Background: a forklift lifts a robot by two pockets that stand out from its column. This piece joins the left pocket to its mounting plate.

From the centre of the plate's outer face:
- The plate is upright, 96 mm wide and 90 mm high. Four screw heads, 16 mm across, sit 31 mm to each side and 28 mm above and below the centre. They must stay reachable.
- The pocket's side wall is parallel to the plate, 84 mm out. Its middle is 61 mm higher, and it is flat over a height of 76 mm.
- The lift acts upward, 100 mm beyond that wall and 30 mm to one side: 4 kN at rest, 8 kN with jolts.
- Plate and pocket are weldable structural steel.
- Yearly need: 500.

Going 84 mm out and 61 mm up means a slope of 36°. The simplest piece that does this is a flat bar with two parallel mitres, cut on the saw. Its ends then lie flat on plate and pocket, ready for welding.

I stand a 60 × 30 mm bar on edge. The mitre stretches its 60 mm to 74 mm, which just fits the pocket's 76 mm flat and leaves 8 mm above and below on the plate for the weld. Its 30 mm thickness leaves 8 mm to the screw heads on each side.

With 8 kN acting 184 mm from the plate, the bar sees 8,000 × 184 / (30 × 60² / 6) = 82 MPa in bending. The 30 mm sideways offset adds a little twist. S355 has ample reserve, welds well and matches its neighbours.

The model, in build123d:

```python
"""Pocket strut. The origin is the middle of the end that lies on the plate. Turned by 36 degrees about Z, the bar stands as fitted: X points out from the plate and Y up."""

import math
from functools import cache
from build123d import *

STRUT_W, STRUT_H, STRUT_RUN, STRUT_SLOPE = 30, 60, 84, 36


def strut(run, width, thickness):
    """A flat bar along X with two parallel mitres, which lie run apart."""
    length, skew = run / math.cos(math.radians(STRUT_SLOPE)), width / 2 * math.tan(math.radians(STRUT_SLOPE))
    with BuildPart() as part:
        with BuildSketch():
            Polygon((-skew, -width / 2), (length - skew, -width / 2), (length + skew, width / 2), (skew, width / 2), align=None)
        extrude(amount=thickness / 2, both=True)
    return part.part


@cache
def make_pocket_strut():
    return strut(STRUT_RUN, STRUT_H, STRUT_W)


result = make_pocket_strut()
```
